- Closes the top of a small oven that keeps a ceramic pressure cell at an even 100 °C. Heights are from the rim of the oven's cup.
- Cup: 6061 aluminium, 54 mm outside, 40 mm bore. Heat reaches the lid mainly through this rim.
- Three M3 × 40 cap screws, heads 5.5 × 3 mm, pass down through the cup at radius 23 mm, at 30, 150 and 270°. Their threads begin 34 mm below the rim and are 5.5 mm deep.
- Three bare signal wires, 0.5 mm thick, rise past the rim at (±3, 0) and (0, 17) mm. They must not touch metal, and the lid is lowered over them.
- The cell's highest point is 1.2 mm below the rim.
- Foam insulation lies across the top from 5 mm up.
- Load: a push on the gauge's body pulls one screw with 300 N.
- 3,000 a year.

To keep the cell evenly warm, the lid must carry heat inward from the cup's rim and lie flat on it. I turn it from 6061-T6 bar, the cup's own alloy, so both grow alike and conduct well.

It is a plain disc, 54 mm across to match the cup and 4.5 mm thick, which fits the 5 mm left under the foam. The flat underside clears the cell by 1.2 mm.

The screw heads go into counterbores 6 mm wide and 3 mm deep, flush with the top. That puts their seats 1.5 mm above the rim, so a 40 mm screw reaches 40 − 34 − 1.5 = 4.5 mm into its thread. With the heads on top of the lid only 1.5 mm would engage. The 1.5 mm left under each head is backed by the cup's rim, and the 300 N presses on it with 300 / 14.7 = 20 MPa.

Three 3.4 mm holes let the wires through with 1.45 mm of air all round, enough to lower the lid over them without a touch.

The model, in CadQuery:

```python
"""Oven lid."""

from math import cos, radians, sin
import cadquery as cq

LEADS = [(-3, 0), (0, 17), (3, 0)]  # middle electrode, diaphragm, reference ring
OVEN_D = 54
LID_Z = 52
OVEN_Z = 56.5
POST_R = 23
POST_ANGLES = (30, 150, 270)
M3_CLEAR = 3.4
M3_SEAT = 6
M3_HEAD = 3


def polar(r, angle):
    return r * cos(radians(angle)), r * sin(radians(angle))


POSTS = [polar(POST_R, a) for a in POST_ANGLES]

lid = (
    cq.Workplane("XY")
    .circle(OVEN_D / 2)
    .extrude(OVEN_Z - LID_Z)
    .faces(">Z")
    .workplane(origin=(0, 0, 0))
    .pushPoints(POSTS)
    .cboreHole(M3_CLEAR, M3_SEAT, M3_HEAD)
    .faces(">Z")
    .workplane(origin=(0, 0, 0))
    .pushPoints(LEADS)
    .hole(M3_CLEAR)
)

result = lid
```
